This piece hangs a stage lamp from a truss tube and carries a clamping lever. Datum: the lever's pivot, with x down toward the lamp and y away from the tube.

- Tube: 40 to 60 mm, centre near y = -42.5.
- Lever: on a 5.9 mm pin at the datum, 14.4 mm wide there. It swings 41° in the xy plane; its heel sweeps an 8 mm radius.
- Swing bolt: on a like pin at x = 37; eye 14 mm across, 10 mm wide; swings 35°.
- Swivel: shoulder screw along x at y = -44.5, shoulder 10 mm across and 12 mm long, ending at x = 63.2. A 17 mm washer and 13 mm lock nut sit there and need a socket.
- The shoulder also holds a 3.04 mm web and a disc spring, 0.6 mm flat and 1.4 mm free.
- Loads: lamp 785 N along the swivel, 1180 N at proof; bolt 1560 N; lever's pin 2050 N.
- Light: the whole clamp may weigh 0.5 kg.
- Rain at times. 20,000 a year.

Everything acts in one plane, so one outline 30 mm wide can do the whole job. I saw it from extruded 6061-T6, then mill the slot, drill, tumble and powder coat. The 6 mm pin holes are plugged for the coat: at 0.06 mm or more on the wall it would take at least 0.12 mm from the bore, and the pins have only 0.1 mm of play. Steel would weigh nearly three times as much.

The tube sits in a vee, which centres any size from 40 to 60 mm. A 15 mm slot takes lever and eye and leaves two 7.5 mm cheeks. The spine is 16.1 mm deep: lamp at proof load and bolt bend it with about 90 N m, or 140 MPa over 648 mm³, before the curve raises it. The hook's inner corner gets a 28 mm radius, and the slot's end tapers there so that it makes no notch in the stretched face. 

The foot is 7.8 mm thick, which leaves 1.16 mm of the shoulder for the disc spring. Its 20 mm channel clears washer and socket. Fine grooves at the tip and beside the slot come with the extrusion; those beside the slot are only 0.1 mm deep, since that face is stretched.

The model, in FreeCAD:

```python
"""Hook body."""

import math

import FreeCAD as App
import Part
from FreeCAD import Vector

WIDTH, EDGE_R = 30, 0.4
BOLT_PIN, PIN_HOLE = (37, 0), 6
LOAD_Y = -44.5  # the swivel's axis, which points at the tube
FOOT_OUT, FOOT_IN, LIP = 71, 63.2, 61.2
FOOT_TOP, CHANNEL_TOP, CHANNEL_BOTTOM, FOOT_END = -24.8, -34, -54, -58
BOSS_TOP, SPINE_OUT, SPINE_IN, CROWN_IN = 7, 5.6, -10.5, -22.4
SWIVEL_HOLE = 10.3
BODY_CORNERS = [
    (-7.3, -73.2, 2.5, 32.3), (-27.2, -29.3, 10, 0),  # crown
    (-3.8, BOSS_TOP, 6.9, 0), (1.6, BOSS_TOP, 6, 0), (5, SPINE_OUT, 10, 0),  # boss of the jaw's pin
    (33, SPINE_OUT, 4, 0), (36, BOSS_TOP, 6, 0), (42.2, BOSS_TOP, 7, 0),  # boss of the bolt's pin
    (60.4, FOOT_TOP, 1, 0), (FOOT_OUT, FOOT_TOP, 3.5, 0), (FOOT_OUT, FOOT_END, 1.5, 0), (LIP, FOOT_END, 2, 0),  # foot
    (LIP, CHANNEL_BOTTOM, 0.8, 0), (FOOT_IN, CHANNEL_BOTTOM, 0.5, 0), (FOOT_IN, CHANNEL_TOP, 0.5, 0),  # nut channel
    (54.8, CHANNEL_TOP, 1, 0), (41.6, SPINE_IN, 10, 0),  # inside of neck and spine
    (-3.8, SPINE_IN, 28, 0), (CROWN_IN, -35.8, 12, 0),
    (CROWN_IN, -47.8, 4, -70), (-5.4, -69.5, 1.8, 0),  # vee for truss tube of 40 to 60 mm
]
SLOT_WIDTH, SLOT_FROM, SLOT_TO = 15, -11, 46  # through the spine, for jaw and bolt
SLOT_CORNER = 3.5  # left by the end mill
HEEL_FLOOR, TAPER_POINT, TAPER_FROM, TAPER_R = -10, -14.5, -1.5, 15
GRIP_PITCH, GRIP_GROOVE = 1.4, (0.5, 0.2)
SHALLOW_GROOVE = (2, 0.1)  # this row lies in the hook's stretched face, so it is shallow and stands off the slot
BODY_ROWS = [
    (BODY_CORNERS[-2:], (-10.5, -65), 4, *GRIP_GROOVE),
    (BODY_CORNERS[-4:-2], (-14.4, -24.9), 4, *SHALLOW_GROOVE),
]


def prism(corners, height):
    """A prism through corners (x, y, corner radius, radius of the next edge or 0)."""
    edges = []
    for start, end in zip(corners, corners[1:] + corners[:1]):
        a, b = Vector(*start[:2], 0), Vector(*end[:2], 0)
        if start[3]:
            chord = b - a
            sagitta = abs(start[3]) - math.sqrt(start[3]**2 - (chord.Length / 2)**2)
            left = Vector(-chord.y, chord.x, 0).normalize()
            middle = (a + b) * 0.5 + left * math.copysign(sagitta, start[3])
            edges.append(Part.Arc(a, middle, b).toShape())
        else:
            edges.append(Part.LineSegment(a, b).toShape())
    solid = Part.Face(Part.Wire(edges)).extrude(Vector(0, 0, height))
    for x, y, radius, _ in corners:
        corner = [e for e in solid.Edges if all(math.hypot(v.X - x, v.Y - y) < 1e-4 for v in e.Vertexes)]
        solid = solid.makeFillet(radius, corner)
    return solid


def grip_grooves(corners, place, count, radius, depth):
    """A row of fine grooves along the straight or hollow edge between two corners."""
    start, end = corners
    chord = Vector(*end[:2], 0) - Vector(*start[:2], 0)
    turn = App.Rotation(Vector(0, 0, 1), math.degrees(math.atan2(chord.y, chord.x)))
    rim = App.Placement(Vector(*start[:2], 0), turn)  # y points out of the hook
    middle = rim.inverse().multVec(Vector(*place, 0))
    out = radius - depth
    steps = [(k - (count - 1) / 2) * GRIP_PITCH for k in range(count)]
    if start[3]:
        edge_r = abs(start[3])
        x = chord.Length / 2
        y = math.sqrt(edge_r**2 - x**2)
        angles = [math.atan2(middle.x - x, y - middle.y) + step / edge_r for step in steps]
        points = [(x + (edge_r - out) * math.sin(a), y - (edge_r - out) * math.cos(a)) for a in angles]
    else:
        points = [(middle.x + step, out) for step in steps]
    return [Part.makeCylinder(radius, WIDTH, rim.multVec(Vector(*point, -WIDTH / 2))) for point in points]


def slot_plan(tapered):
    """The slot in the spine, seen from the back."""
    half = SLOT_WIDTH / 2
    end = ([(TAPER_FROM, half, TAPER_R, 0), (TAPER_POINT, 0, SLOT_CORNER, 0), (TAPER_FROM, -half, TAPER_R, 0)] if tapered
           else [(SLOT_FROM, half, SLOT_CORNER, 0), (SLOT_FROM, -half, SLOT_CORNER, 0)])
    return [*end, (SLOT_TO, -half, SLOT_CORNER, 0), (SLOT_TO, half, SLOT_CORNER, 0)]


storeys = [(slot_plan(False), HEEL_FLOOR), (slot_plan(True), FOOT_TOP)]
body = prism(BODY_CORNERS, WIDTH).translated(Vector(0, 0, -WIDTH / 2))
rims = [e for e in body.Edges if abs(e.CenterOfMass.z) > WIDTH / 2 - 0.01]
body = body.makeFillet(EDGE_R, rims)
for row in BODY_ROWS:
    for groove in grip_grooves(*row):
        body = body.cut(groove)
for plan, floor in storeys:
    slot = prism(plan, 2 * BOSS_TOP - floor)
    slot = slot.rotated(Vector(0, 0, 0), Vector(1, 0, 0), 90).translated(Vector(0, 2 * BOSS_TOP, 0))
    body = body.cut(slot)

for x, y in [(0, 0), BOLT_PIN]:
    body = body.cut(Part.makeCylinder(PIN_HOLE / 2, 2 * WIDTH, Vector(x, y, -WIDTH)))
swivel = Part.makeCylinder(SWIVEL_HOLE / 2, FOOT_OUT - FOOT_IN, Vector(FOOT_IN, LOAD_Y, 0), Vector(1, 0, 0))

result = body.cut(swivel).removeSplitter()
Part.show(result)
```
